A fabric bellows surrounds a scissor lift. Its upper hem needs a flat frame to hang from, under the lifting platform. All sizes are centred on the platform.

- Bellows: 570 × 1,200 mm outside, with a flat hem 32 mm wide, held by self-adhesive hook-and-loop tape. It weighs 5.5 kg.
- Platform: 600 × 1,540 mm steel. Eight M6 countersunk screws come down through it at (±273, ±470) and (±130, ±590) mm, and reach 6 mm below its underside.
- The lift's top plate, 490 × 1,110 mm, is fixed under the platform and must pass inside the frame.
- No nut can be reached once the bellows is up, and no screw may touch the tape.
- The frame rides on the lift, so weight counts.
- 200 a year.

With no access for nuts, the frame itself must hold the threads. It is 10 mm thick: the M6 screws engage 6 mm, one diameter, and end 4 mm short of the face with the tape.

That thickness would weigh 11.6 kg in steel. In 5052 aluminium it is 4 kg, and the load of a 5.5 kg bellows is small for either. It is laser-cut in one piece, so the taped face has no joints, then tapped and painted with the threads masked.

The opening is 506 × 1,136 mm. It matches the hem's inner edge and clears the lift's top plate by 8 mm at the sides and 13 mm at the ends. The outside is 590 × 1,224 mm, which gives the hem a margin of 10 to 12 mm and stays 5 mm inside the platform's long edges.

The model, in build123d:

```python
"""Upper bellows flange."""

from build123d import *

BELLOWS_X = 285
BELLOWS_Y = 600
PLEAT_DEPTH = 32
UPPER_FLANGE_X, UPPER_FLANGE_Y, UPPER_FLANGE_T = 295, 612, 10


def grid(xs, ys):
    return [(x, y) for x in xs for y in ys]


def four(x, y):
    return grid((-x, x), (-y, y))


UPPER_FLANGE_SCREWS = four(273, 470) + four(130, 590)
SUB = Mode.SUBTRACT


def circles(points, d, mode=SUB):
    with Locations(*points):
        Circle(d / 2, mode=mode)


SHAFT_X, SHAFT_Y = BELLOWS_X - PLEAT_DEPTH, BELLOWS_Y - PLEAT_DEPTH  # half the opening, which surrounds the lift's top plate

with BuildPart() as flange:
    with BuildSketch():
        RectangleRounded(2 * UPPER_FLANGE_X, 2 * UPPER_FLANGE_Y, 5)
        RectangleRounded(2 * SHAFT_X, 2 * SHAFT_Y, 5, mode=SUB)
        circles(UPPER_FLANGE_SCREWS, 6)
    extrude(amount=UPPER_FLANGE_T)

result = flange.part
```
